Upper-body cover for a serving figure, 200 a year. Heights are from the floor, depths from the mast axis.

- Skirt: 205 wide, 81 ahead to 82 behind, top at 913. Its collar rises to 940: 190 wide, 73 ahead to 59 behind, corners 74 in front, 50 behind.
- Two 40 mm square bars with 4 mm corners run out sideways at 1,108 and carry the cover.
- Arms: glued on flats 138 out at 990, leaning outward 4°. The leads' plugs pass through 16 mm holes at 1,072, 8 ahead.
- Head: 104 mm neck ending at 1,260, three M4 on a 62 circle, one of them straight behind, 30 mm cable hole.
- Back panel: 3 thick, outer face 71 behind, 230 wide, 941 to 1,155, narrowing below 998 to about 130. M3 screws 110.5 out at 1,135 and 1,020, 45 out at 945.5.
- Below 950, a tray stands 111 ahead.

It bears 7 kg and a 60 N push at 1,500. Temperature varies by 20 K.

This is a large hollow form with a neck, wanted in small numbers. I mould it shut in PA6 by rotation, with an even 4 mm wall, then rout the openings and paint it. Cutting them after moulding keeps shrinkage out of their positions.

The cover hangs on the bars by the tops of two 41 mm square holes, so it can slide along them as the nylon swells. Its foot ends at 921, 8 mm above the skirt, and its mouth clears the collar by 2 mm all round.

A moulded recess gives the back panel a flat seat. An 11 mm ledge remains round the opening, with 4 mm holes for six M3 inserts. Edges round the recess have a 6 mm radius. Its walls are about 17 mm deep, and without draft the shrinking nylon would grip the mould there. They open outward by 3°, which makes the recess 17 × tan 3° = 0.9 mm wider on each side at its mouth and leaves the panel's seat as it is.

The push gives 60 × 0.392 = 23.5 N m about the bars. The holes' 1 mm play would let the cover rock by 1.8°, but before 1° its mouth meets the collar, 0.185 m below the bars. The collar then takes 23.5 / 0.185 = 127 N, which the skirt must hold, and the bars take 127 + 60 = 187 N. Should the collar give way, the two holes hold the cover alone, each bearing on half of the bar's top and half of its underside. The rounded corners leave 16 mm of each half, so that is 23,500 / (4 × 64 × 8) = 11.5 MPa on average. Corner contact will be higher and needs a test.

The part in CadQuery (millimetres):

```python
"""Torso. z is the height from the floor, the mast axis stands at x = 0, y = 65, and the front looks toward -y."""

import math
import cadquery as cq

SIDES = (1, -1)  # the robot's left, then its right
CLEAR = {3: 3.4, 4: 4.5, 5: 5.5, 6: 6.6, 8: 9}  # clearance holes, ISO 273
WALL = 4
SPINE = 65  # torso, neck and mast stand this far behind the origin
WAIST = 917
NECK_TOP = 1260
NECK_R = 52
WAIST_GAP = 8
TORSO_FOOT = WAIST + WAIST_GAP / 2
COLLAR = (95, -8, 124)
COLLAR_R = (74, 50)
COLLAR_PLAY = 2
TORSO_ROWS = [(902, 95, -8, 142, 2.3, 3), (WAIST, 101, -14, 146, 2.3, 3), (950, 118, -30, 152, 2.4, 3.5), (990, 139, -55, 157, 2.5, 4),
              (1030, 146, -75, 160, 2.5, 4), (1062, 148, -81, 161, 2.5, 4), (1095, 151, -71, 160, 2.5, 4), (1130, 155, -49, 157, 2.5, 4),
              (1160, 158, -26, 149, 2.6, 3.8), (1180, 158, -8, 138, 2.7, 3.4), (1191, 149, 3, 130, 2.7, 3), (1198, 118, 7, 126, 2.5, 2.6),
              (1204, 84, 9, 123, 2.2, 2.2), (1212, 61, 10, 121, 2, 2), (1228, 54, 12, 119, 2, 2), *((z, NECK_R, SPINE - NECK_R, SPINE + NECK_R, 2, 2) for z in (1250, 1280))]
ARMPIT, SHOULDER_LEAN = (138, 990), 4  # the flat on which the arm is bonded to the torso
SHOULDER_Z = 1108
BAR_PLAY, LEAD_HOLE, LEAD_HOLE_AT = 1, 16, (57, 1072)  # round a shoulder bar in the torso; a hole that the leads' plugs pass, and its y and z
RIM_R = 6
NECK_HOLE = 30
NECK_CIRCLE = 62
HATCH_Y, HATCH_TOP, HATCH_KNEE, HATCH_FOOT = 133, 1156, 998, 940  # the rear hatch
HATCH_WIDE, HATCH_NARROW, HATCH_LEDGE = 116, 66, 11
HATCH_DRAFT = 3  # degrees by which the walls of the hatch's recess open outward
HATCH_SCREWS = [(s * x, z) for s in SIDES for x, z in ((110.5, 1135), (110.5, 1020), (45, 945.5))]
MAST = 40
MAST_WALL = 2


def ring_of(count, diameter, first=-90):
    """Places on a bolt circle."""
    return [(diameter / 2 * math.cos(a := math.radians(first + 360 * k / count)), diameter / 2 * math.sin(a)) for k in range(count)]


def facing(y):
    """A workplane at y with x to the right and z up; it looks forward."""
    return cq.Workplane("XZ", origin=(0, y, 0))


def even(rows, count, gauge):
    """Rows at even steps, on curves that pass through the given ones and never overshoot them."""
    steps = [gauge(a, b) for a, b in zip(rows, rows[1:])]
    rates = [[(v - u) / h for u, v in zip(a, b)] for a, b, h in zip(rows, rows[1:], steps)]
    slopes = [rates[0], *([2 * p * q / (p + q) if p * q > 0 else 0 for p, q in zip(a, b)] for a, b in zip(rates, rates[1:])), rates[-1]]
    out = []
    for i in range(count):
        s, k = i * sum(steps) / (count - 1), 0
        while k < len(steps) - 1 and s > steps[k]:
            s, k = s - steps[k], k + 1
        t, h = s / steps[k], steps[k]
        out.append([(1 + 2 * t) * (1 - t) ** 2 * a + t * (1 - t) ** 2 * h * p + t * t * (3 - 2 * t) * b + t * t * (t - 1) * h * q for a, b, p, q in zip(rows[k], rows[k + 1], slopes[k], slopes[k + 1])])
    return out


def oval(middle, across, along, front, back, count):
    """Points round one section. front and back: how far it reaches that way, and how full it is there."""
    points = []
    for k in range(count):
        c, s = math.cos(t := math.tau * (k + 0.5) / count + math.pi / 4), math.sin(t)
        reach, full = back if s > 0 else front
        r = (abs(c) ** full + abs(s) ** full) ** (-1 / full)
        points.append(middle + cq.Vector(across * r * c, 0, 0) + along * (reach * r * s))
    return points


def lofted(rings, wall):
    """The smooth solid through the sections, or the room that a wall of even thickness leaves in it."""
    wires, last = [], len(rings) - 1
    for i, ring in enumerate(rings):
        normals = [(ring[(k + 1) % len(ring)] - ring[k - 1]).cross(rings[min(i + 1, last)][k] - rings[max(i - 1, 0)][k]).normalized() for k in range(len(ring))]
        points = [p - n * wall for p, n in zip(ring, normals)]
        if i in (0, last):  # the ends stay flat
            axis = (ring[1] - ring[0]).cross(ring[2] - ring[1]).normalized()
            level = sum(p.dot(axis) for p in points) / len(points)
            points = [p + axis * (level - p.dot(axis)) for p in points]
        wires.append(cq.Wire.assembleEdges([cq.Edge.makeSpline(points, periodic=True, parameters=list(range(len(ring) + 1)))]))
    return cq.Solid.makeLoft(wires)


def up_and_out(a, b):
    return math.hypot(b[0] - a[0], b[1] - a[1])


def upright(rows, count, wall, middle=None):
    """A body through level sections; they are widest at y = middle, or half way from front to back."""
    rings = []
    for z, half, front, back, n_front, n_back in even(rows, count, up_and_out):
        y = (front + back) / 2 if middle is None else middle
        rings.append(oval(cq.Vector(0, y, z), half, cq.Vector(0, 1, 0), (y - front, n_front), (back - y, n_back), 40))
    return lofted(rings, wall)


def shoulder_plane(side, wall=0):
    """The flat between torso and arm, or with wall the flat that far inside it; it looks outward."""
    lean = math.radians(SHOULDER_LEAN)
    outward = cq.Vector(side * math.cos(lean), 0, -math.sin(lean))
    return cq.Plane(cq.Vector(side * ARMPIT[0], SPINE, ARMPIT[1]) - outward * wall, (0, 1, 0), outward)


def collar_outline(grow):
    """The skirt's collar, or grown the mouth of the torso."""
    half, front, back = COLLAR
    outline = cq.Sketch().rect(2 * (half + grow), back - front + 2 * grow)
    for end, radius in zip(("<Y", ">Y"), COLLAR_R):
        outline = outline.vertices(end).fillet(radius + grow).reset()
    return outline.moved(cq.Location((0, (front + back) / 2, 0)))


def neck_screws():
    return ring_of(3, NECK_CIRCLE, 90)


def hatch_outline(y, grow):
    """The hatch's outline at y, with round corners."""
    half = [(HATCH_NARROW, HATCH_FOOT), (HATCH_WIDE, HATCH_KNEE), (HATCH_WIDE, HATCH_TOP)]
    corner = HATCH_LEDGE + 5
    return (
        facing(y)
        .polyline([*half, *((-x, z) for x, z in half[::-1])])
        .close()
        .offset2D(-corner)
        .offset2D(corner + grow)
    )


def bar_hole():
    """The torso hangs on a shoulder bar by the top of this hole, and slides along it as the nylon swells."""
    return (
        cq.Workplane(origin=(0, SPINE, SHOULDER_Z - BAR_PLAY / 2))
        .box(400, MAST + BAR_PLAY, MAST + BAR_PLAY)
        .edges("|X")
        .fillet(2 * MAST_WALL + BAR_PLAY / 2)
    )


def torso_body(wall=0):
    """The torso and neck as moulded, or with wall the room in them."""
    level = cq.Workplane(origin=(0, 0, TORSO_FOOT + wall)).rect(1000, 1000).extrude(NECK_TOP - TORSO_FOOT - 2 * wall)
    body = cq.Workplane(obj=upright(TORSO_ROWS, 50, wall, SPINE)).intersect(level)
    for side in SIDES:
        body = body.cut(cq.Workplane(shoulder_plane(side, wall)).rect(1000, 1000).extrude(500))

    # for the hatch; its draft frees the shrinking nylon from the mould
    lean = math.radians(HATCH_DRAFT)
    outlines = [hatch_outline(HATCH_Y + out, wall / math.cos(lean) + out * math.tan(lean)).val() for out in (-wall, 60)]
    recess = cq.Workplane(obj=cq.Solid.makeLoft(outlines, True))
    if wall:
        recess = recess.faces("<Y").edges().fillet(wall)
    body = body.cut(recess)

    skin = max(body.faces("%BSPLINE").vals(), key=lambda f: f.Area())
    rim = [e for e in skin.Edges() if e.BoundingBox().ymin > HATCH_Y and HATCH_FOOT - 2 * WALL < e.Center().z < HATCH_TOP + 2 * WALL and e.Length() < 2.2 * HATCH_WIDE]
    return body.newObject(rim).fillet(RIM_R - wall)


torso = torso_body().cut(torso_body(WALL))

mouth = cq.Workplane(origin=(0, 0, TORSO_FOOT - 1)).placeSketch(collar_outline(COLLAR_PLAY)).extrude(WALL + 2)
torso = torso.cut(mouth)

# The cable hole and the three screw holes of the neck.
neck_holes = (
    cq.Workplane(origin=(0, SPINE, NECK_TOP - WALL - 1))
    .circle(NECK_HOLE / 2)
    .pushPoints(neck_screws())
    .circle(CLEAR[4] / 2)
    .extrude(WALL + 2)
)
torso = torso.cut(neck_holes)

lead_holes = cq.Workplane("YZ", origin=(-200, 0, 0)).pushPoints([LEAD_HOLE_AT]).circle(LEAD_HOLE / 2).extrude(400)
torso = torso.cut(bar_hole()).cut(lead_holes)

hatch = (
    hatch_outline(HATCH_Y + 1, -HATCH_LEDGE)
    .pushPoints(HATCH_SCREWS)
    .circle(2)  # for M3 heat-set inserts
    .extrude(WALL + 2)
)
torso = torso.cut(hatch)

result = torso
```
